An underwater lamp is a glass tube, 95 mm outside and 77 in the bore. We need the cap for its free end: two per instrument, ten a year.

Datum: the cap's face toward the glass, z = 0, outward positive.
- A bearing washer lies between cap and glass. Its pad runs from 79 to 93.6 mm across. Its skirt, 94 mm inside and 1.3 deep, needs something on the cap to centre on.
- O-rings AS568-150 with back-up rings seal in the bore, which closes in by 0.19 mm a side at depth.
- Three M6 rods on radius 55, at 60°, 180° and 300°, each pull the cap on with 1640 N through 12.5 mm disc springs.
- The lamp inside ends at z = -25.
- An M8 vent plug with an O-ring of 9.25 x 1.78 goes in the middle. Under its 17 mm collar it has a neck, 9.45 mm across and 2.5 long, that shuts the gap behind the O-ring; its thread ends 14.5 mm below the collar.

Sea pressure: 60.5 MPa, 68 in test.

The cap is a plate held at its rim. With 27 mm of solid in the middle it sees about 1.24 × 60.5 × (43/27)² = 190 MPa, and roughly double at the vent's hole. Titanium grade 5, yielding at 828 MPa, carries that.

Seat, spigot and grooves are turned in one chucking, since glass forgives no tilt. The raised seat, 93.8 mm across and 1.5 high, centres the washer. The spigot is 76.5 mm, so 0.06 mm a side is left when the glass has closed in. It is 23 mm long, 2 mm short of the lamp, with two grooves 5 mm wide. A hollow 12 mm deep in its end saves about 130 g.

The rods stand outside the glass, so three ears, 6.5 mm thick, are milled to take them. Scallops of 8 mm radius above the ears make room for the springs. The vent has its own sunk O-ring seat.

CAD program (build123d, mm):

```python
"""Light tip cap."""

import math
from typing import NamedTuple
from build123d import *

UNF_7_16 = 11.11
G_1_4 = 13.16
PITCH = {3: 0.5, 4: 0.7, 5: 0.8, 6: 1, 8: 1.25, 10: 1.5, UNF_7_16: 1.27, G_1_4: 1.337}
CLEAR = {3: 3.4, 4: 4.5, 5: 5.5, 6: 6.6, 8: 9}
EDGE = 0.5  # broken edge
LEAD_L, LEAD_R = 3, 0.8  # 15 degree lead-in of a seal
GROOVE_R = 0.5
ROOT_R = 3
GLAND_D = 14
GLAND_DEPTH = 1.35
VENT_BORE, VENT_TAP = 4, 17
NECK_BORE = 9.5
NECK_DEPTH = 3
VENT_THREAD = 8
SEAT_D = 93.8
SEAT_H = 1.5
TIP_D, TIP_T, EAR_T, EAR_R, EAR_FILLET, SCALLOP_R = 104, 16, 8, 7.5, 6.5, 8
TIP_HOLLOW_D, TIP_HOLLOW_DEPTH, HOLLOW_R = 56, 12, 2
PLUG_D, PLUG_L, PLUG_ROOT_D = 76.5, 23, 72.8  # spigots in the glass, whose bore closes in by 0.19 a side at the rated depth
PLUG_GROOVE_D = 72.7
PLUG_GROOVE_W = 5
PLUG_GROOVE_ZS = (7.5, 14.5)
ROD_R = 55
DOWN = (0, 0, -1)
ON = (Align.CENTER, Align.CENTER, Align.MIN)


def circle_of(radius, count, start=0):
    turns = [math.radians(start + k * 360 / count) for k in range(count)]
    return [(radius * math.cos(t), radius * math.sin(t)) for t in turns]


def level(points, z):
    return [(x, y, z) for x, y in points]


class Bore(NamedTuple):
    """A hole from a point on a face, along a direction into the piece."""
    at: tuple
    along: tuple
    d: float
    depth: float
    end: str = "point"  # point, flat or through
    tap: float = 0
    tap_depth: float = 0
    reamed: bool = False
    sink: float = 0


def drilled(points, along, d, depth, end="through", **more):
    return [Bore(p, along, d, depth, end, **more) for p in points]


def tapped(points, along, size, depth, through=0):
    """Threads of that depth, drilled three pitches further, or right through a wall."""
    core = round(size - PITCH[size] + 0.04, 1)
    return drilled(points, along, core, through or round(depth + 3 * PITCH[size], 1), "through" if through else "point", tap=size, tap_depth=depth)


def vent_port(at, wall):
    seats = drilled([at], DOWN, GLAND_D, GLAND_DEPTH, "flat") + drilled([at], DOWN, NECK_BORE, NECK_DEPTH, "flat")
    return seats + tapped([at], DOWN, VENT_THREAD, VENT_TAP) + drilled([at], DOWN, VENT_BORE, wall)


def cut_holes(holes):
    for hole in holes:
        with Locations(Plane(hole.at, z_dir=hole.along)):
            Cylinder(hole.d / 2, hole.depth, align=ON, mode=Mode.SUBTRACT)
            if hole.tap:
                Cylinder(hole.tap / 2, hole.tap_depth, align=ON, mode=Mode.SUBTRACT)
            if hole.sink:
                Cone(hole.sink / 2, hole.d / 2, (hole.sink - hole.d) / 2, align=ON, mode=Mode.SUBTRACT)
            if hole.end == "point":
                with Locations((0, 0, hole.depth)):
                    Cone(hole.d / 2, 0, 0.3 * hole.d, align=ON, mode=Mode.SUBTRACT)


def half_section(points):
    """The outline of a turned piece, as (radius, z); a third number rounds that corner."""
    with BuildSketch(Plane.XZ) as section:
        Polygon(*[p[:2] for p in points], align=None)
        for r, z, rounding in (p for p in points if len(p) == 3):
            fillet(section.vertices().sort_by_distance((r, z, 0))[0], rounding)
    return section.sketch


def cut_grooves(root_d, width, starts, corner=0):
    for z in starts:
        r, rounding = root_d / 2, (corner,) if corner else ()
        revolve(half_section([(r, z, *rounding), (r + 10, z), (r + 10, z + width), (r, z + width, *rounding)]), Axis.Z, mode=Mode.SUBTRACT)


def cut_root_relief(root_d, way):
    """A round groove where a spigot, which points that way along z, meets its shoulder at z = 0."""
    with BuildSketch(Plane.XZ) as groove:
        with Locations((root_d / 2 + 2 * ROOT_R, way * ROOT_R)):
            SlotOverall(4 * ROOT_R, 2 * ROOT_R)
    revolve(groove.sketch, Axis.Z, mode=Mode.SUBTRACT)


def lead_in(d, length):
    return [(d / 2, length - LEAD_L), (d / 2 - LEAD_R, length)]


def spigot(d, length, root_d):
    """From the shoulder at z = 0 to the lead-in at the spigot's end. The root relief is cut out of the slope at its foot, and so runs into the shoulder without a step."""
    return [(root_d / 2 + ROOT_R, 0), (d / 2, EDGE), *lead_in(d, length)]


RODS_AT = circle_of(ROD_R, 3, 180)
GLASS_SEAT = [(SEAT_D / 2, -SEAT_H), (SEAT_D / 2, 0), *spigot(PLUG_D, PLUG_L, PLUG_ROOT_D)]


def hollow(d, depth):
    """A room in the end of a light's spigot, from its mouth to its floor."""
    return [(d / 2, PLUG_L), (d / 2, PLUG_L - depth, HOLLOW_R), (0, PLUG_L - depth)]


TIP_CAP_HOLES = drilled(level(RODS_AT, EAR_T), DOWN, CLEAR[6], EAR_T - SEAT_H) + vent_port((0, 0, TIP_T), TIP_T + PLUG_L - TIP_HOLLOW_DEPTH)
TIP_CAP_FRONT = [(r, -z, *rounding) for r, z, *rounding in GLASS_SEAT + hollow(TIP_HOLLOW_D, TIP_HOLLOW_DEPTH)]


def tip_ears_outline():
    with BuildSketch(Plane.XY.offset(SEAT_H)) as outline:
        Circle(TIP_D / 2)
        with Locations(*RODS_AT):
            Circle(EAR_R)
        fillet(outline.vertices().filter_by(lambda v: min(math.dist((v.X, v.Y), rod) for rod in RODS_AT) < 2 * EAR_R and math.hypot(v.X, v.Y) < TIP_D / 2 + 0.01), EAR_FILLET)
    return outline.sketch


def tip_face_outline():
    """Scalloped above the ears, where the rods' springs stand."""
    with BuildSketch(Plane.XY.offset(EAR_T)) as outline:
        Circle(TIP_D / 2)
        with Locations(*RODS_AT):
            Circle(SCALLOP_R, mode=Mode.SUBTRACT)
    return outline.sketch


with BuildPart() as cap:
    extrude(tip_ears_outline(), EAR_T - SEAT_H)
    extrude(tip_face_outline(), TIP_T - EAR_T)
    revolve(half_section([(0, SEAT_H)] + TIP_CAP_FRONT), Axis.Z)
    cut_root_relief(PLUG_ROOT_D, -1)
    cut_grooves(PLUG_GROOVE_D, PLUG_GROOVE_W, [-z - PLUG_GROOVE_W for z in PLUG_GROOVE_ZS], GROOVE_R)
    cut_holes(TIP_CAP_HOLES)

result = cap.part
```
